Inside the rigid calf shell of a leg frame, a lining must keep the shell off the wearer's leg. The shell is half a cylinder of 72 mm inner radius. It opens 45° inward of straight ahead, and windows and vents are cut through it. At its front end it reaches from 56 mm below to 65 mm above its middle, and everywhere else it is taller. When the loaded knee is bent 30°, the calf presses straight back on the shell with about 230 N. The lining gets wet and muddy and has to come out for washing. Self-adhesive hook tape holds it in the shell. Two legs and 100 sets make 200 a year.

Faced foam is soft against the leg. Die-cut as a plain rectangle, it is also cheap to replace when it wears out. The shell has no taper, so the flat piece curves into it without darts.

At 6 mm thick it leaves a 66 mm radius for the calf. I make it 110 mm high, which stays inside the shell's short front end with 1 mm to spare below. It lines the full 180°, so no part of the half shell bears directly on the leg at that height. As the shell is turned, only 113 mm of the lining's 132 mm width faces the calf's push. The windows and vents take about 3,000 mm² from that 110 × 113 mm, and 230 N over the 9,400 mm² left is about 24 kPa. It has no holes or pockets, so it can go in either way up. Its back must be faced with loop knit, as hook tape hardly grips a smooth one; then it holds, and peels out for washing.

The model, in CadQuery:

```python
"""Calf liner."""

import cadquery as cq

CUFF_LINER_T = 6
CUFF_RADIUS = 72
CUFF_LINER = 110

inner_radius = CUFF_RADIUS - CUFF_LINER_T

# The axis of the wearer's leg, seen from a place on the shell.
leg_axis = (0, 0, -CUFF_RADIUS)

liner = (
    cq.Workplane("XZ", origin=leg_axis)
    .moveTo(-CUFF_RADIUS, 0)
    .threePointArc((0, CUFF_RADIUS), (CUFF_RADIUS, 0))
    .lineTo(inner_radius, 0)
    .threePointArc((0, inner_radius), (-inner_radius, 0))
    .close()
    .extrude(CUFF_LINER / 2, both=True)
)

result = liner
```
